A bundle of cables and air tubes rises through the middle of a robot's column and twists ±170° above this piece, which anchors its lower end.

- The bundle's axis is the datum. A rubber sleeve round it is 20 mm across and 20 mm long, and two cable ties 4.8 mm wide hold it to the piece.
- Two posts with M5 threads end above the sleeve and face down, 20 mm either side of the axis and 38 mm in front of it.
- Hands and tools come from below, through the column's open foot.
- The ties must not slip off the end.
- It bears a 50 N pull along the bundle during service work.
- Indoor air, no wetting.
- Quantity: 600 a year.

The posts face down but the sleeve needs a surface along its length, so the piece turns a corner: a flat part under the posts, then a tongue bent down beside the bundle. One laser cut and one bend in 2 mm galvanised sheet make it, and it needs no further coating.

The tongue's face is 9.7 mm from the axis, so the ties squeeze the 10 mm radius of the sleeve by 0.3 mm. The tongue is 14 mm wide and drops 26 mm, enough for both ties. At its end it widens by 3 mm each side, and these ears stop the lower tie from sliding off.

A 50 N pull acts 17.7 mm from the place where the flat part narrows to 14 mm. The stress is 50 × 17.7 / 9.3 = 95 MPa, under the yield of such sheet, which is typically above 140. Towards the posts the plate widens to 54 mm.

CAD program (CadQuery, mm):

```python
"""Harness clamp plate. The harness is tied to its tongue. The robot's drive belt runs round the harness above it; for a change of that belt the ties are cut."""

import cadquery as cq


def both(points):
    """The points and their mirror images in the first coordinate."""
    return [*points, *((-a, b) for a, b in reversed(points) if a)]


CLEAR = {3: 3.4, 4: 4.5, 5: 5.5, 6: 6.6}
POST_EDGE = 7
CLAMP_POSTS = both([(20, -38)])
CLAMP_PLATE = 2
TONGUE = (14, 26)
TONGUE_EAR = 3
TONGUE_BEND = 2
BUSH_NECK = (20, 7)
TIE_SQUEEZE = 0.3
TONGUE_Y = TIE_SQUEEZE - BUSH_NECK[0] / 2
TONGUE_START = TONGUE_Y - CLAMP_PLATE - TONGUE_BEND

(x, y), (width, drop) = CLAMP_POSTS[0], TONGUE
half, wide, ear = width / 2, x + POST_EDGE, TONGUE_EAR
neck_y = TONGUE_START - 2 * CLAMP_PLATE

# The flat part up to the bend
seat = (
    cq.Workplane("XY")
    .polyline(both([(wide, y - POST_EDGE), (wide, y + POST_EDGE), (half, neck_y), (half, TONGUE_START)]))
    .close()
    .extrude(CLAMP_PLATE)
    .edges("|Z and (<X or >X)")
    .fillet(POST_EDGE)
    .edges("|Z")
    .edges(cq.selectors.BoxSelector((-half - 1, neck_y - 1, -1), (half + 1, neck_y + 1, CLAMP_PLATE + 1)))
    .fillet(CLAMP_PLATE)
    .faces(">Z")
    .workplane(origin=(0, 0, 0))
    .pushPoints(CLAMP_POSTS)
    .hole(CLEAR[5])
)

# The bend, a quarter turn down from the flat part's front edge
bend = (
    cq.Workplane("XZ", origin=(0, TONGUE_START, 0))
    .center(0, -TONGUE_BEND)
    .moveTo(0, TONGUE_BEND + CLAMP_PLATE / 2)
    .rect(width, CLAMP_PLATE)
    .revolve(90, (0, 0, 0), (-1, 0, 0))
)

# The tongue from the bend's end
tongue = (
    cq.Workplane("XZ", origin=(0, TONGUE_Y, 0))
    .polyline(both([(half + ear, -drop), (half + ear, ear - drop), (half, ear - drop), (half, -TONGUE_BEND)]))
    .close()
    .extrude(CLAMP_PLATE)
    .edges("|Y and (<X or >X)")
    .fillet(1)
    .edges("|Y")
    .edges(
        cq.selectors.BoxSelector(
            (-half - 1, TONGUE_Y - CLAMP_PLATE, ear - drop - 1), (half + 1, TONGUE_Y, ear - drop + 1)
        )
    )
    .fillet(0.5)
)

result = seat.union(bend).union(tongue)
```
